Just above an exoskeleton's left ankle, a metal joint block and wiring need a cover, which also holds a signal lamp. Positions are from the knee axis, in mm: forward, down, outward.

- The link tube's outer face lies 41 out, with M3 threads at (17, 253) and (35, 253). The wall behind them is 3 thick.
- The joint block fills 15 to 42 out.
- An upper shell ends 265 down. It is fitted after this part and should hide its screws.
- A round ankle cover, 59 radius, stands about a point 385 down. It narrows from 35 out, and its face lies 58 out; its fixing tab on the joint block reaches 45 out.
- A guard stands in front, from 60.5 forward and up to 29 out. Its cheek reaches back under this part's lower front edge, with its top 345.5 down.
- The lamp faces rearward at (−50, 272, 39). Its bezel is 52 tall × 20 wide, its body 48 × 16 and 9 deep, and it snaps into a panel.
- Kicks, splashes and mud; no structural load.
- Quantity: 3 a year.

This is a hollow cap that goes on from outside, with walls of about 1.5 to 2.5 mm and an open inner side. It is 110 mm from front to rear and starts 17 mm out, so it closes over the block. Its lower edge is cut to a 59.5 mm radius, 0.5 mm clear of the ankle cover. That radius alone would fit only where the ankle cover is widest: its face lies 6.5 mm short of this cap's outer wall, and mud thrown up from the foot would get in between them. So from 35 mm out this edge leans in with the ankle cover, to a 56.5 mm radius at 47 mm out, where the ankle cover's is 55.9 mm. It follows the ankle cover's curve, which a straight slope would nearly touch half-way. From there to the outer wall it stays at 56.5 mm, on a lip 1.5 mm thick that starts 46.5 mm out, clear of the ankle cover's tab. In front of the ankle cover the underside would be open too, about 8 mm wide between the joint block and the front wall. A floor 1.5 mm thick closes it, from the outer wall in to 27 mm out, behind the guard's cheek, and 0.5 mm clear of the block.

A 3.3 mm tab reaches up onto the link tube, under the upper shell, and takes both M3 screws. With 6 mm screws, 2.7 mm of thread enters the 3 mm wall and nothing sticks out inside. The upper shell then hides the heads.

The rear wall rises behind the upper shell to 226 mm down, which gives the lamp a flat panel. Its opening is 48.4 × 16.4 mm, so the body passes and the bezel covers the edge. Two outer corners are bevelled.

Sintered PA12 takes kicks without cracking and needs no mould for the inward tab. The cover is painted.

The part in CadQuery (millimetres):

```python
"""Shank cover left, from the knee axis.

Drawn for the right leg, X forward, Y up, Z outward, and then mirrored, so that the result's X points rearward.
"""

import math
import cadquery as cq

CLEAR = {2.5: 2.7, 3: 3.4, 4: 4.5, 5: 5.5, 6: 6.6, 8: 9}


def oblong(x0, x1, y0, y1, r=0):
    return [(x0, y0, r), (x1, y0, r), (x1, y1, r), (x0, y1, r)]


SHANK = 385
LINK_H = 25
LINK_Z = 16
COVER_SCREWS = [(17, -253), (35, -253)]
WALL = 1.5
BARREL_R = 59
COVER_OUTLINE = [(-50, -226, 12), (-50, -305, 10), (-36, -345, 4), (60, -345, 4), (60, -265.5, 4), (-13, -265.5, 0), (-18, -226, 8)]
COVER_Z0, COVER_Z1 = 17, 66
COVER_BEVELS = [cq.Plane((60, -312, 52), normal=(0.74, -0.45, 1)), cq.Plane((-36, -240, COVER_Z1), normal=(-0.2, 0.7, 1))]  # its lower front and upper rear corners
LIP_R, LIP_Z = 56.5, 46.5  # the lip over the ankle cover's face starts clear of that cover's tab
ANKLE_ROOM = [(0, 0, 0), (BARREL_R + 0.5, 0, 0), (BARREL_R + 0.5, 38, 20), (LIP_R, 47, 0), (LIP_R, 80, 0), (0, 80, 0)]  # half section that bends in with the ankle cover
COVER_FLOORS = [([(46.5, -352, 0), (59, -352, 0), (59, -343.5, 0), (51.6, -343.5, 0)], 27), (oblong(30, 59, -352, -343.5), 42.5)]  # in front of the joint block and over its face, each from so far out
LAMP_AT, LAMP_L, LAMP_W = (-50, -272, 39), 52, 20


def corners(points):
    """A closed outline through (x, y, radius) as (start, middle, end) of each corner's arc; a sharp corner has one point."""
    out = []
    for a, b, c in zip(points[-1:] + points[:-1], points, points[1:] + points[:1]):
        tip, r = cq.Vector(*b[:2]), b[2]
        if not r:
            out.append((tip,))
            continue
        u, v = (cq.Vector(*a[:2]) - tip).normalized(), (cq.Vector(*c[:2]) - tip).normalized()
        half = u.getAngle(v) / 2
        out.append((tip + u * (r / math.tan(half)), tip + (u + v).normalized() * (r / math.sin(half) - r), tip + v * (r / math.tan(half))))
    return out


def outline(plane, points):
    """Draws the closed wire with (x, y, radius) corners on a workplane."""
    arcs = corners(points)
    wire = plane.moveTo(arcs[0][0].x, arcs[0][0].y)
    for i, arc in enumerate(arcs):
        if i:
            wire = wire.lineTo(arc[0].x, arc[0].y)
        if len(arc) == 3:
            wire = wire.threePointArc((arc[1].x, arc[1].y), (arc[2].x, arc[2].y))
    return wire.close()


def slab(points, z0, z1, plane="XY"):
    """Extrudes an outline from z0 to z1 above the plane."""
    return outline(cq.Workplane(plane).workplane(offset=z0), points).extrude(z1 - z0)


def beyond(bevel, offset=0):
    """The block that a bevel takes off."""
    return cq.Workplane(bevel).workplane(offset=offset).rect(400, 400).extrude(200)


TAB_T = 3.3


def make_shank_cover_right():
    """Covers the ankle block and carries the lamp; its tab lies under the shank shell."""
    def crown(wall):
        return [(-50 + wall, COVER_Z0 - wall, 0), (60 - wall, COVER_Z0 - wall, 0), (60 - wall, 52 - wall / 2, 6), (34, COVER_Z1 - wall, 12), (-36 + wall / 2, COVER_Z1 - wall, 8), (-50 + wall, 54 - wall / 2, 6)]

    room = [(-48, -228.5, 10), (-48, -304, 8), (-31, -351, 0), (58, -351, 0), (58, -268, 0), (-15.3, -268, 0), (-20.2, -228.5, 6)]
    hollow = slab(room, 0, COVER_Z1).intersect(slab(crown(WALL), 200, 360, "XZ"))
    for bevel in COVER_BEVELS:
        hollow = hollow.cut(beyond(bevel, -WALL))
    # what the hollow spares here becomes the lip, and then the floor
    lip = cq.Workplane("XY", origin=(0, -SHANK, LIP_Z)).circle(LIP_R + WALL).extrude(COVER_Z1 - LIP_Z)
    hollow = hollow.cut(lip)
    for floor, z in COVER_FLOORS:
        hollow = hollow.cut(slab(floor, z, COVER_Z1))

    cover = slab(COVER_OUTLINE, COVER_Z0, COVER_Z1).faces(">Z").edges().fillet(3)
    cover = cover.intersect(slab(crown(0), 200, 360, "XZ"))
    for bevel in COVER_BEVELS:
        cover = cover.cut(beyond(bevel))
    ankle = outline(cq.Workplane("XZ", origin=(0, -SHANK, 0)), ANKLE_ROOM).revolve(360, (0, 0, 0), (0, 1, 0))
    lamp = cq.Workplane("XY").box(10, LAMP_L - 3.6, LAMP_W - 3.6).translate(LAMP_AT)
    screws = (
        cq.Workplane("XY")
        .workplane(offset=LINK_Z + LINK_H)
        .pushPoints(COVER_SCREWS)
        .circle(CLEAR[3] / 2)
        .extrude(TAB_T)
    )
    return (
        cover.cut(hollow)
        .cut(slab(oblong(-5, 53, -270, -260), 0, 52))
        .cut(ankle)
        .union(slab(oblong(11, 41, -272, -247, 3), LINK_Z + LINK_H, LINK_Z + LINK_H + TAB_T))
        .union(slab(oblong(14, 36, -272, -267), LINK_Z + LINK_H + 1, COVER_Z1 - 2))
        .cut(lamp)
        .cut(screws)
    )


part = make_shank_cover_right()

result = part.mirror("YZ")
```
